For transport, the two folding propeller blades of a drone's rotor lie back along the arm. This part keeps them from swinging and rubbing on the road, and comes off before flight.

- Arm: round tube, 30 mm outside. All heights are from its axis.
- At the holder's place, 250 mm from the rotor's axis, each blade is 24 mm wide and 2.3 mm thick and tilts by 7° across its width.
- The blades' middles lie 17 mm to either side of the arm and 59 mm above its axis.
- The tips lie about 30 mm further along the arm. Beyond them 18 mm of tube are bare, up to the end of the arm's hinge, which is 35 mm thick.
- Put on and taken off by hand, without tools. It must not scratch blades or tube.
- 12,000 a year.

The blades must be held softly and let go by hand, so I make the holder as one block of moulded foam, 18 mm thick along the arm.

Its lower half snaps over the tube. The bore is 29 mm on a 30 mm tube, for grip, and opens downward through a 20 mm gap that flares to 30 mm, so it finds the tube when pushed down from above.

Each blade has a closed slot, 30 × 8 mm. A 24 mm blade tilted by 7° fills about 5 mm of that height, so it slides in without catching. Closed slots can't lose a blade on a rough road. In return the holder has to be slid 38 mm along the tube, past the tips and up against the hinge, before it lifts off. The 18 mm block just fills the bare tube there, so its top is leaned back a little over the hinge to clear the tips.

The block is 76 mm wide, which leaves 6 mm of foam outside each slot. A 26 × 14 mm window between tube and blades saves foam. The whole outline is one profile, so a plain two-part mould presses it.

CAD program (build123d, mm):

```python
"""Blade holder. Stands across the arm: x is across, y is up."""

from build123d import *

TUBE_D = 30
BELL_TOP = 42
BLADE_ROOT_T = 8.8
PROP_BAR_T = 5.5
WASHER_T = 1
WAVE_GAP = 1.2
BLADE_Z = BELL_TOP + PROP_BAR_T + WAVE_GAP + WASHER_T + BLADE_ROOT_T / 2
HOLDER_T = 18
HOLDER_W = 76
HOLDER_TOP = 78
HOLDER_BOTTOM = -20


def outline(points, at=Plane.XY, r=0):
    face = Face(Wire.make_polygon(points))
    face = face if face.normal_at().Z > 0 else Face(Wire.make_polygon(points[::-1]))
    return at * (face.fillet_2d(r, face.vertices()) if r else face)


w = HOLDER_W / 2
slot_z = BLADE_Z + 5
with BuildPart() as holder:
    with BuildSketch():
        add(outline([(w, HOLDER_TOP), (-w, HOLDER_TOP), (-w, 14), (-w + 14, HOLDER_BOTTOM), (w - 14, HOLDER_BOTTOM), (w, 14)], r=11))
        Circle(TUBE_D / 2 - 0.5, mode=Mode.SUBTRACT)
        add(outline([(10, 0), (-10, 0), (-10, -14), (-15, HOLDER_BOTTOM), (15, HOLDER_BOTTOM), (10, -14)]), mode=Mode.SUBTRACT)
        with Locations((17, slot_z), (-17, slot_z)):
            SlotOverall(30, 8, mode=Mode.SUBTRACT)
        with Locations((0, 31)):
            SlotOverall(26, 14, mode=Mode.SUBTRACT)
    extrude(amount=HOLDER_T)

result = holder.part
```
